A small cylinder's piston needs a hard ring to keep its aluminium off the bore. The bore is anodised aluminium, 10 mm across. The piston's seat is 6.02 mm across and 1.35 mm long, ending at a shoulder. With that shoulder as datum, a magnet ring 6 mm inside and 8 mm outside begins at 1.5 mm and must rest on this part.

The face at the shoulder also closes the groove of a rubber lip seal, whose seat is 7 mm across, with its edge broken 0.15 mm. The ring must stay on its seat by itself during assembly. It slides 5 mm at up to 200 mm/s, 10 million times, greased once, with light side load. When the piston lands at the rear, the magnet presses the ring against the shoulder with up to about 200 N. It must not jam at 80 °C. Please plan for 20,000 a year.

Heat sets the play. Acetal grows about 110 millionths per degree against 23 for aluminium. From 20 to 80 °C a 9.9 mm ring therefore gains 9.9 × 0.000087 × 60 = 0.05 mm on its bore. The ring is made 9.9 mm across, 0.1 mm under the bore. The press on its seat and the anodic film take a little of that, and what remains still lets it slide when hot.

Acetal slides on the anodised wall with one greasing. Bore and rim are turned in one chucking, since a moulding wouldn't hold this play.

The hole is 6 mm for the 6.02 mm seat, a light press. At 1.5 mm long the ring stands 0.15 mm proud of its seat, so the magnet bears on the ring and not on the piston. Both rims and the hole's entry are broken 0.15 mm. That leaves about 4 mm² on the shoulder, or roughly 50 MPa in a 200 N blow, which is to be tested.

The model, in CadQuery:

```python
"""Piston guide. The hard ring that runs in the bore; its face at z = 0 closes the seal's groove."""

import cadquery as cq

BORE = 10
BREAK = 0.15  # broken edges
GUIDE_PLAY, GUIDE_ID, GUIDE_L = 0.1, 6, 1.5

result = (
    cq.Workplane("XY")
    .circle((BORE - GUIDE_PLAY) / 2)
    .extrude(GUIDE_L)
    .edges("%CIRCLE")
    .chamfer(BREAK)
    .cut(cq.Workplane("XY").circle(GUIDE_ID / 2).extrude(GUIDE_L))
    .faces("<Z")
    .edges(cq.selectors.RadiusNthSelector(0))
    .chamfer(BREAK)
)
```
